The main crank of a switch drive turns on this part, which also shows the crank's position to sensors outside the frame. Positions count from the middle of the frame, along the axis.

- Bearings: two dry, PTFE-lined bushes with a 20 mm bore, from 20.5 to 32 mm on each side.
- Crank hub: 40 mm long, centred, 20 mm bore. An 8 mm spring pin crosses it in the middle.
- Sensor vane, rear side: from 34 to 53 mm, 20 mm bore. A 6 mm spring pin crosses it at 43.5 mm, square to the hub's pin.
- Load: 4,250 N across the axis, shared by both bushes; the vane adds almost nothing.
- Swing: 16 degrees, 10,000 operations, no grease.
- It is pushed in from the rear through the fitted bushes.
- 500 a year.

One plain diameter serves bushes, hub and vane, so the shaft can be pushed through bushes and hub from the rear, and the vane slipped on afterwards. It is turned from C45 and ground to 19.97 mm, which leaves 0.03 mm to run in the 20 mm bores. Each bush then carries 2,125 N on 20 x 11.5 mm, or about 9 N/mm², which a dry lining stands easily at this slow swing.

Such a lining wears quickly on a rough or rusty shaft. Hence the grinding, and 3 µm of chrome on top.

The shaft is 88 mm long. It ends flush with the front bush, 32 mm from the middle, and 3 mm behind the vane, at 56 mm. Two cross holes, 8 and 6 mm, take the spring pins. They make shaft and vane turn with the crank, without the slip a clamp could allow, so the sensors see its true position. The hub's pin also keeps the shaft from sliding out.

Chamfers of 1.2 mm at both ends lead it in without cutting the linings.

The model, in CadQuery:

```python
"""Drive shaft."""

import cadquery as cq

VANE_T = 19.05
RUNNING = 0.03
SHAFT_D = 20
SHAFT_END = 32
DRIVE_END = 56
HUB_PIN = 8
VANE_Y = 34
VANE_PIN = 6


def shaft_bar(end):
    return (
        cq.Workplane("XZ", origin=(0, -SHAFT_END, 0))
        .circle((SHAFT_D - RUNNING) / 2)
        .extrude(-(SHAFT_END + end))
        .edges("%CIRCLE")
        .chamfer(1.2)
    )


hub_pin = cq.Workplane("XY").circle(HUB_PIN / 2).extrude(SHAFT_D, both=True)
vane_pin = (
    cq.Workplane("YZ", origin=(0, VANE_Y + VANE_T / 2, 0))
    .circle(VANE_PIN / 2)
    .extrude(SHAFT_D, both=True)
)

result = shaft_bar(DRIVE_END).cut(hub_pin).cut(vane_pin)
```
